Two of these, 24,000 a year, sit in a cast-resin 12 kV post and take the M8 screws that stop a clamped busbar from swinging about its main bolt. With the conductor's face and the post's axis as datum, each is centred 30 mm off the axis, its face is level with the conductor's, the screw enters 8 to 10 mm at 10 N m, and the main bolt's insert, 30 mm across, stands on the axis with at least 6 mm of resin to be kept between them. The resin's outer skin slopes over the buried end, from 45 mm off the axis at 13 mm depth to 40 mm at 18 mm depth, and at least 4 mm of resin must remain there, since the metal is live.

Depth is scarce here, so the thread sets the length and everything else is kept short. An M8 thread 12 mm deep takes the 10 mm screw, the drill stops at 14 mm, and a 17 mm body closes the hole with nearly 2 mm of brass.

With a square end, the outer corner would come within 3.2 mm of the skin, at the slope's inner end. A 4 mm radius on the buried end brings the resin there to 4.6 mm, and also removes an edge that would discharge. The 14 mm diameter leaves 8 mm to the main insert.

It is turned from small free-cutting brass bar and nickel-plated. There is room for one groove, 5 mm wide and 1 mm deep, which keys it against pulling and leaves 2 mm of wall outside the thread. A diamond knurl on the full diameter, drawn smooth, resists the tightening torque.

The model, in build123d:

```python
"""Locating insert."""

from collections import namedtuple
from math import radians, tan
from build123d import *

Insert = namedtuple("Insert", "d length dome_r thread pitch thread_depth drill_d drill_depth torque grooves")
LOCATING = Insert(d=14, length=17, dome_r=4, thread=8, pitch=1.25, thread_depth=12, drill_d=6.8, drill_depth=14,
                  torque=10, grooves=((3, 8, 12),))  # short, to keep 4.6 of resin over it
GROOVE_R = 2
LIP_R = 1
DRILL_POINT = 140
MOUTH_CHAMFER = 0.3  # in pitches


def insert_section(size):
    """Half section of an insert's outside; its face lies on z = 0 and its buried end toward +z."""
    r = size.d / 2
    with BuildSketch(Plane.XZ) as section:
        Rectangle(r, size.length, align=Align.MIN)
        for start, end, root_d in size.grooves:
            with Locations((root_d / 2, start)):
                RectangleRounded(r, end - start, GROOVE_R, align=Align.MIN, mode=Mode.SUBTRACT)
        fillet([v for v in section.vertices().group_by(Axis.X)[-1] if 0 < v.Y < size.length], LIP_R)
        fillet(section.vertices().group_by(Axis.Y)[-1].sort_by(Axis.X)[-1], size.dome_r)
    return section.sketch


def insert_blank(size):
    with BuildPart() as blank:
        revolve(insert_section(size).face(), Axis.Z)
    return blank.part


size = LOCATING

major, core, mouth = size.thread / 2, size.drill_d / 2, MOUTH_CHAMFER * size.pitch
point = core / tan(radians(DRILL_POINT / 2))
with BuildPart() as insert:
    add(insert_blank(size))
    with BuildSketch(Plane.XZ):
        Polygon((0, 0), (major + mouth, 0), (major, mouth), (major, size.thread_depth), (core, size.thread_depth),
                (core, size.drill_depth), (0, size.drill_depth + point), align=None)
    revolve(axis=Axis.Z, mode=Mode.SUBTRACT)

result = insert.part
```
